- At a robot's elbow two seams each have a ring of screws under a rubber band. This part keeps the band off the neighbour beyond the seam, which turns at one of the two and stands still at the other.
- Datum: port's face z = 0, on the seam's axis, with the port below.
- Port: neck 71.6 mm across from z = −8.5 to 0, with eight countersunk M3 heads sunk in it; the shoulder below is 74.5 mm across.
- Beyond the face: a standing collar, 71.4 mm across. The turning housing, 75 mm across, begins at z = 1.5 and moves at 180°/s.
- Band: 8.5 wide, moulded with a 72.4 mm bore, stretched over this part.
- It goes on after the links are joined, so it can't be slipped over an end.
- Splashes and dust; no load but the band's grip.
- Two per arm, 4,000 a year.

Rubber would drag on the turning housing, so a slippery lip has to stand between them. Acetal slides well without grease and is springy enough to be opened over the neck. A 2 mm split allows that, and the band then holds the ring shut.

The sleeve covers the neck and its screw heads. It is 0.85 mm thick at its free edge, which keeps the band close to the links' outline. At z = 0 a lip steps out to 74.8 mm across and stops the band sideways. The lip ends at z = 1.2, which leaves 0.3 mm to the turning face.

The ring is injection-moulded. Its inside and the band's seat each taper by 0.15 mm in radius, so it leaves the mould cleanly. The band's seat is 73.6 to 73.9 mm across, which stretches the band by at least 1.2 mm.

CAD program (build123d, mm):

```python
"""Medium slide ring.

make_slide_ring draws it from the port's face, z = 0, with the port below. The result is moved to its place at the elbow,
so its origin is the middle of the underside of the robot's foot, and the seam's axis is tilted."""

import math
from functools import cache
from build123d import *

SHOULDER_HEIGHT = 151.9
UPPER_ARM = 243.65
FOREARM = 213.25
SHOULDER_OFFSET = 120
ELBOW_OFFSET = 93
WRIST_OFFSET = 131.05  # J5 beside J1
WRIST_STEP = 85.35
TOOL_FACE = 92.1
HEADING = 126  # of the shoulder's axis, from +x
UPPER_RISE = 83.2
FOREARM_RISE = 11.5
WRIST_RISE = -2
TOOL_LEAN = -2
FOOT_TURN = 7.5
RUNNING_GAP = 0.5
COLLAR = 1
NECK_STEP = 1.7
SCREW_SINK = 0.25
SLIDE_WALL, SLIDE_DRAFT = 0.85, 0.15
BAND_WALL, BAND_GRIP = 1.4, 0.6
WALL = 2.5
AXLE_WALL = 1
HUB_HEIGHT = 2.6
CUP_FLOOR = 1  # the output flange's plate reaches this far into its spigot
CARRIER = 8
CARRIER_PILOT = 3
PILOT_STEP = 0.5
GUIDE_RIDGE = 1.8
GUIDE_DEPTH = 8.8
WAVE_SPRING = 1
FRICTION_WASHER = 1
BRAKE_SPRING = 2.4
BRAKE_PLATE = 0.8
SHAFT_FLAT = 0.45
BRAKE_SHIM = 0.3  # picked from 0.1 to 0.5, so that the spring is within 0.05 of its working height
STAR, STAR_LIFT = 1.5, 0.6
PIN_LENGTH = 8.4
BOARD = 1.6
PLATE = 1.6
SHORT_POST, LONG_POST = 8, 12
MAGNETIC_READER = (4, 8, 10.5)
DISC_LIFT, RING_LIFT = 2.8, 6.5  # above the board
RING = 1
READER_GAP = 0.7
BEND_RISE = 46
HEX_KEY = {1.6: 1.5, 2: 1.5, 2.5: 2, 3: 2.5, 4: 3, 6: 5}


def polar(radius, angle, z=0):
    return Vector(radius * math.cos(math.radians(angle)), radius * math.sin(math.radians(angle)), z)


class Size:
    """One size of joint. Its axis is z, with the output below; the side port looks along +x from the origin."""

    def __init__(self, name, **sizes):
        self.name = name
        vars(self).update(sizes)
        self.r = self.d / 2
        self.neck_r = self.r - NECK_STEP
        self.out = self.end + RUNNING_GAP + COLLAR
        self.spline_z = -self.out + self.flange
        self.race_z = self.spline_z + self.spline_t
        self.gear_z = self.race_z + self.race_t + self.brim_t
        self.spring_z = self.gear_z + 1
        self.front_bearing_z = self.spring_z + WAVE_SPRING
        self.boss_z = self.spring_z + self.bearing_t
        self.seal_boss = min(self.bearing_d / 2 + WALL, self.pitch_d / 2 - 1)
        self.stack_top = self.stack_z + self.stack
        self.seat_z = self.stack_top + self.winding + 3.5
        self.carrier_top = self.seat_z + CARRIER
        self.rear_bearing_z = self.seat_z - CARRIER_PILOT
        self.register_d, self.register_z = self.stator_d + 2 * PILOT_STEP, self.rear_bearing_z - 0.5
        self.star_z = self.carrier_top + GUIDE_RIDGE + STAR_LIFT
        self.brake_spring_z = self.star_z - FRICTION_WASHER - BRAKE_PLATE - BRAKE_SPRING
        self.brake_plates = (self.brake_spring_z - BRAKE_PLATE, self.brake_spring_z + BRAKE_SPRING, self.star_z + STAR + FRICTION_WASHER)
        self.circlip_z = self.brake_plates[0] - self.circlip
        self.upper_circlip_z = self.brake_plates[-1] + BRAKE_PLATE + BRAKE_SHIM
        self.flats = self.shaft - 2 * SHAFT_FLAT
        self.board_z = self.carrier_top + SHORT_POST
        self.board_top = self.board_z + BOARD
        self.plate_z = self.board_top + LONG_POST
        self.post_top = self.plate_z + PLATE + SHORT_POST
        self.pin_z = self.carrier_top + GUIDE_RIDGE - PIN_LENGTH
        self.guide_z = self.carrier_top + GUIDE_RIDGE - GUIDE_DEPTH
        self.axle_z = -self.out - CUP_FLOOR
        self.axle_top = self.board_top + RING_LIFT + HUB_HEIGHT + RING
        self.journal, self.tail_seat, self.tail_t = self.axle_bearing
        self.tail_bearing_z = self.board_top + DISC_LIFT - self.tail_t
        self.axle_seat, self.axle_bore, self.shaft_bore = self.axle - 2, self.journal - 2 * AXLE_WALL, self.tail_seat - 1
        self.race_seal_d, self.race_seal_t = self.race_d + 2, self.seal_t - 1
        self.race_seal_top = self.race_z + 1 + self.race_seal_t
        self.hub_top = self.gear_z - self.seal_t - 1
        self.nose = self.axle + 4
        self.seal_d = self.shaft + 6
        self.pin_r = self.shaft / 2 + 11
        self.disc_r = self.shaft / 2 + 5
        self.optical_r, self.magnetic_r = self.disc_r - 1, self.disc_r + READER_GAP + MAGNETIC_READER[0] / 2
        self.board_r = self.r - 3.6
        self.board_flat = self.r - 9


LARGE = Size("Large", d=88, end=54.5, top=58, rim=30, slope=20, cap_edge=10, blend=6,
             neck=10.5, spigot=77, seam_screw=4, seam_screw_length=10, screws=8,
             gear=17, pitch_d=43, gear_d=80, gear_bolts=74, race_d=64, spline_d=60, spline_bolts=54, screw=3,
             flange=5, spline_t=6.5, race_t=16, brim_t=3, gear_screws=12, gear_screw_length=25, output_screws=16, output_screw_length=18,
             stator_d=60, stator_bore=43, rotor_bore=33, slots=18, stack_z=-14, stack=16, winding=4.5,
             shaft=20, bearing_d=32, bearing_t=7, seal_t=4, axle=14, axle_bearing=(10, 15, 4), cord_bore=46,
             circlip=1.2, washer_d=28, shim_d=28, brake_spring=(0.55, 4.3, 300), preload=(4, 0.5, 120), brake="Brake",
             post_r=36, plate_r=18.5, socket_r=28.5, socket_row=(-8.5, 3, 11.5))
MEDIUM = Size("Medium", d=75, end=43, top=53, rim=26, slope=20, cap_edge=9, blend=5,
              neck=8.5, spigot=66, seam_screw=3, seam_screw_length=8, screws=8,
              gear=14, pitch_d=35.5, gear_d=70, gear_bolts=64, race_d=54, spline_d=50, spline_bolts=44, screw=3,
              flange=4, spline_t=6, race_t=13, brim_t=2.5, gear_screws=8, gear_screw_length=20, output_screws=8, output_screw_length=16,
              stator_d=50, stator_bore=35, rotor_bore=26, slots=18, stack_z=-10, stack=12, winding=4,
              shaft=17, bearing_d=26, bearing_t=5, seal_t=3, axle=12, axle_bearing=(9, 14, 4.5), cord_bore=37,
              circlip=1, washer_d=24, shim_d=24, brake_spring=(0.45, 3.9, 180), preload=(4, 0.4, 75), brake="Brake",
              post_r=29, plate_r=16, socket_r=22.5, socket_row=(-8.5, 2, 9.5))
SMALL = Size("Small", d=63, end=41, top=47, rim=27, slope=12, cap_edge=7, blend=4,
             neck=8.5, spigot=54, seam_screw=3, seam_screw_length=8, screws=6,
             gear=11, pitch_d=28, gear_d=57, gear_bolts=51.5, race_d=44, spline_d=42, spline_bolts=36, screw=2.5,
             flange=3.5, spline_t=5, race_t=9.5, brim_t=2, gear_screws=6, gear_screw_length=16, output_screws=6, output_screw_length=14,
             stator_d=40, stator_bore=25.5, rotor_bore=17, slots=12, stack_z=-12.5, stack=10, winding=3,
             shaft=15, bearing_d=24, bearing_t=5, seal_t=3, axle=10, axle_bearing=(8, 12, 3.5), cord_bore=29.5,
             circlip=1, washer_d=22, shim_d=21, brake_spring=(0.3, 3.8, 70), preload=(4, 0.3, 45), brake="Wrist brake",
             post_r=24, plate_r=13, socket_r=18, socket_row=(-8, 1, 8.5))
LARGE_PORT = SHOULDER_OFFSET - LARGE.out
MEDIUM_PORT = 50
SMALL_PORT = WRIST_STEP - SMALL.out
LONG_PORT = WRIST_OFFSET - SHOULDER_OFFSET + ELBOW_OFFSET - SMALL.out
FOOT_HEIGHT = SHOULDER_HEIGHT - LARGE.out
BEND_REACH = ELBOW_OFFSET - MEDIUM.out - MEDIUM.neck
TOOL_LENGTH = TOOL_FACE - SMALL.out


def section(*points):
    """Half section of a round piece. A point is (r, z), (r, z, chamfer) or (r, z, 0, fillet)."""
    with BuildSketch(Plane.XZ) as sketch:
        with BuildLine():
            Polyline(*[p[:2] for p in points], close=True)
        make_face()
        for r, z, *edge in points:
            corner = sketch.vertices().sort_by_distance((r, z, 0))[0]
            if len(edge) == 1:
                chamfer(corner, edge[0])
            elif edge:
                fillet(corner, edge[1])
    return sketch.sketch


def ring_section(bore, outside, z0, z1):
    return section((bore / 2, z0), (outside / 2, z0), (outside / 2, z1), (bore / 2, z1))


def screw_angles(j):
    return [(k + 0.5) * 360 / j.screws for k in range(j.screws)]


def radial(radius, angle, z):
    """A place on a round wall, with z pointing out of it."""
    return Location(Plane(polar(radius, angle, z), x_dir=(0, 0, 1), z_dir=polar(1, angle)))


def seam_screws(j):
    """The screw heads of a seam. A seam's origin is the middle of the port's face, and its z points out of the port."""
    return [radial(j.neck_r - SCREW_SINK, a, 0.25 - j.neck / 2) for a in screw_angles(j)]


def side_seam(port):
    return Location(Plane((port, 0, 0), x_dir=(0, 0, 1), z_dir=(1, 0, 0)))


SLIDE_LIP = COLLAR + RUNNING_GAP - 0.3
SLIDE_SPLIT = 2


def make_slide_ring(j):
    """Split ring over a seam's screws; its lip runs beside the turning housing."""
    inside, outside = j.neck_r, band_bore(j) / 2
    with BuildPart() as ring:
        revolve(section((inside + SLIDE_DRAFT, 0.1 - j.neck), (outside, 0.1 - j.neck), (outside + SLIDE_DRAFT, 0), (j.r - 0.1, 0),
                        (j.r - 0.1, SLIDE_LIP), (inside, SLIDE_LIP)), Axis.Z)
        with Locations((j.r, 0)):
            Box(8, SLIDE_SPLIT, 4 * j.neck, mode=Mode.SUBTRACT)
    return ring.part


def band_bore(j):
    return 2 * (j.neck_r + SLIDE_WALL + SLIDE_DRAFT)


def make_band(j):
    """Drawn as moulded: the slide ring that it grips stretches it by 1.2 to 1.5 across, over twice what the moulding strays."""
    with BuildPart() as band:
        revolve(ring_section(band_bore(j) - 2 * BAND_GRIP, band_bore(j) + 2 * BAND_WALL, -j.neck, 0), Axis.Z)
    return band.part


BEND_SEAMS = ((MEDIUM, side_seam(BEND_REACH + MEDIUM.neck)), (SMALL, Pos(0, 0, BEND_RISE + SMALL.neck) * Rot(0, 0, 180)))


def screw(d, length, head, top, key, lobed=False):
    """A screw with a hexagon or hexalobular socket, from the outline of its head, which ends at z = top."""
    with BuildPart() as part:
        revolve(section((0, -length), (d / 2, -length, 0.12 * d), *head, (0, top)), Axis.Z)
        with BuildSketch(Plane.XY.offset(top)):
            if lobed:
                Circle(key / 2)
                with PolarLocations(0.55 * key, 6):
                    Circle(0.19 * key, mode=Mode.SUBTRACT)
            else:
                RegularPolygon(key / 2, 6, major_radius=False)
        extrude(amount=-0.45 * d, mode=Mode.SUBTRACT)
    return part.part


def make_countersunk_screw(d, length):
    return screw(d, length, [(d / 2, -0.62 * d), (1.12 * d, 0)], 0, HEX_KEY[d] - 0.5)


UP = Vector(0, 0, 1)
SIDE = polar(1, HEADING)


def ahead(rise):
    return SIDE.cross(UP).rotate(Axis((0, 0, 0), SIDE), -rise)


def frame(origin, z, x):
    return Location(Plane(origin, x_dir=x - z * x.dot(z), z_dir=z))


BASE_CENTRE = UP * SHOULDER_HEIGHT
SHOULDER_CENTRE = BASE_CENTRE + SIDE * SHOULDER_OFFSET
ELBOW_CENTRE = SHOULDER_CENTRE + ahead(UPPER_RISE) * UPPER_ARM
BEND_CENTRE = ELBOW_CENTRE - SIDE * ELBOW_OFFSET
WRIST_1_CENTRE = BEND_CENTRE + ahead(FOREARM_RISE) * FOREARM
WRIST_2_CENTRE = WRIST_1_CENTRE + SIDE * (LONG_PORT + SMALL.out)
WRIST_3_CENTRE = WRIST_2_CENTRE + ahead(WRIST_RISE) * WRIST_STEP
TOOL_AXIS = ahead(WRIST_RISE + 90).rotate(Axis((0, 0, 0), ahead(WRIST_RISE)), -TOOL_LEAN)
J1 = frame(BASE_CENTRE, UP, SIDE)
J2 = frame(SHOULDER_CENTRE, SIDE, ahead(UPPER_RISE))
J3 = frame(ELBOW_CENTRE, SIDE, -ahead(UPPER_RISE))
J4 = frame(WRIST_1_CENTRE, -SIDE, -ahead(FOREARM_RISE))
J5 = frame(WRIST_2_CENTRE, -ahead(WRIST_RISE), -SIDE)
J6 = frame(WRIST_3_CENTRE, TOOL_AXIS, -ahead(WRIST_RISE))
FOOT = Rot(0, 0, FOOT_TURN)
BEND = frame(BEND_CENTRE, ahead(FOREARM_RISE), SIDE)
TOOL = frame(WRIST_3_CENTRE - TOOL_AXIS * TOOL_FACE, TOOL_AXIS, Vector(1, 0, 0))
SEAMS = [(LARGE, FOOT * Pos(0, 0, FOOT_HEIGHT), "foot"),
         (LARGE, J1 * side_seam(LARGE_PORT), "shoulder link"),
         (LARGE, J2 * side_seam(LARGE_PORT), "upper arm"),
         (MEDIUM, J3 * side_seam(MEDIUM_PORT), "upper arm"),
         (MEDIUM, BEND * BEND_SEAMS[0][1], "forearm"),
         (SMALL, BEND * BEND_SEAMS[1][1], "forearm"),
         (SMALL, J4 * side_seam(SMALL_PORT), "forearm"),
         (SMALL, J5 * side_seam(LONG_PORT), "first wrist link"),
         (SMALL, J6 * side_seam(SMALL_PORT), "second wrist link"),
         (SMALL, TOOL * Pos(0, 0, TOOL_LENGTH), "tool end")]


@cache
def seam_kit(j):
    return {f"{j.name} seam screw": (make_countersunk_screw(j.seam_screw, j.seam_screw_length), seam_screws(j)),
            f"{j.name} slide ring": (make_slide_ring(j), [Location()]),
            f"{j.name} band": (make_band(j), [Location()])}


def in_seams(name):
    for j, seam, _ in SEAMS:
        if name in seam_kit(j):
            shape, places = seam_kit(j)[name]
            yield from [seam * p * shape for p in places]


result = [*in_seams('Medium slide ring')][0]
```
